When an exoskeleton's knee drives hard, the wearer's shin presses forward against a support. Design that support. Two a year, one for each leg.

Datum: the calf's axis, heights from the ankle, x backward.

- Calf: 118 mm across, with 8 mm of soft lining in front of it.
- Force: 410 N forward, centred at height 270.
- Bracket: a flat plate facing back at x = -104, with two M4 screws through it from the front at heights 207 and 233, on the middle line.
- A 38 mm strap runs round the outside at height 274 and closes behind the calf.
- The leg must go in from behind, so only the front may be covered.
- Stay between heights 180 and 365, clear of foot and bending knee.
- No hard edge may dig in below the knee. Sweat and daily wear.

The load comes from a round shin and leaves through a flat bracket 45 mm further forward. Printing PA12 joins both shapes in one piece and suits a pair made to one wearer.

The shell has an inside radius of 67 mm, for calf plus lining, and is 6 mm thick. It covers 52 degrees to each side, from height 195 to 345. Its top 14 mm flare outward by 8, so the rim leans away from the shin, and the corners are well rounded.

A box 24 wide and 46 high bridges the gap to the bracket. It is open sideways, with 6 mm top and bottom walls and a 10 mm front for threaded inserts. It ends at 243, below the strap.

The force acts 50 mm above the box's middle. The 20.5 N m this makes, spread over walls 40 mm apart, adds 512 N to half the push: (512 + 205) / (6 x 24) = 5 MPa, low for nylon.

CAD program (FreeCAD, mm):

```python
"""Shin shell. About the calf's own axis, z from the ankle. It covers the front of the shin, and the strap takes the calf."""

import math
import FreeCAD as App
import Part
from FreeCAD import Vector

THIGH_LENGTH = 440
MIDDLE = THIGH_LENGTH / 2
LINING_T = 8
SHIN_CENTRE, CALF_R, SHIN_WRAP = (10, 102), 59, 52  # the calf's middle, behind the line from knee to ankle and inward of it; the shell's angle to each side
SHIN_T = 6
SHIN_FROM = 195
SHIN_TO = 345
SHIN_LIP = (8, 14)
SHIN_CORNER = 20
SHIN_SEAT = -94
SHIN_R = CALF_R + LINING_T + SHIN_T
SHIN_BOX, SHIN_BOX_WALL, SHIN_BOX_FRONT = (24, 46), 6, 10  # the open box between bracket and shell: width and height
SHIN_SCREWS = (-13, 13)
X = Vector(1, 0, 0)
Z = Vector(0, 0, 1)


def rounded(*corners):
    """A flat outline in the XZ plane through corners (x, z) or (x, z, radius)."""
    points = [Vector(c[0], 0, c[1]) for c in corners]
    bends = []
    for i, corner in enumerate(corners):
        p = points[i]
        if len(corner) > 2:
            r = corner[2]
            a = (points[i - 1] - p).normalize()
            b = (points[(i + 1) % len(points)] - p).normalize()
            h = a.getAngle(b) / 2
            t = r / math.tan(h)
            middle = p + (a + b).normalize() * (r / math.sin(h) - r)
            bends.append((p + a * t, middle, p + b * t))
        else:
            bends.append((p, None, p))
    edges = []
    for i, (start, middle, end) in enumerate(bends):
        edges.append(Part.LineSegment(bends[i - 1][2], start).toShape())
        if middle is not None:
            edges.append(Part.Arc(start, middle, end).toShape())
    return Part.Face(Part.Wire(edges))


seat, inside, (flare, lip), (width, height) = SHIN_SEAT - SHIN_CENTRE[0], SHIN_R - SHIN_T, SHIN_LIP, SHIN_BOX
half, knee = SHIN_R * math.sin(math.radians(SHIN_WRAP)) + 0.1, SHIN_TO - lip

profile = rounded((inside, SHIN_FROM), (SHIN_R, SHIN_FROM), (SHIN_R, knee, 12), (SHIN_R + flare, SHIN_TO, 1.5), (inside + flare, SHIN_TO, 1.5), (inside, knee + 1, 16))
shell = profile.rotated(Vector(), Z, 180 - SHIN_WRAP).revolve(Vector(), Z, 2 * SHIN_WRAP)
outline = rounded((-half, SHIN_FROM - 1, SHIN_CORNER), (half, SHIN_FROM - 1, SHIN_CORNER), (half, SHIN_TO + 1, 2 * SHIN_CORNER), (-half, SHIN_TO + 1, 2 * SHIN_CORNER))
shell = shell.common(outline.rotated(Vector(), Z, 90).extrude(X * (-2 * SHIN_R)))

box = Part.makeBox(2 - SHIN_R - seat, width, height, Vector(seat, -width / 2, MIDDLE - height / 2))
front, back = seat + SHIN_BOX_FRONT, -SHIN_R - 2
low, high = MIDDLE - height / 2 + SHIN_BOX_WALL, MIDDLE + height / 2 - SHIN_BOX_WALL
opening = rounded((front, low, 4), (back, low, 4), (back, high, 4), (front, high, 4))
box = box.cut(opening.translated(Vector(0, -width / 2, 0)).extrude(Vector(0, width, 0)))
shell = shell.fuse(box).removeSplitter()

for z in SHIN_SCREWS:
    shell = shell.cut(Part.makeCylinder(5 / 2, SHIN_BOX_FRONT, Vector(seat, 0, MIDDLE + z), X))

result = shell
Part.show(result)
```
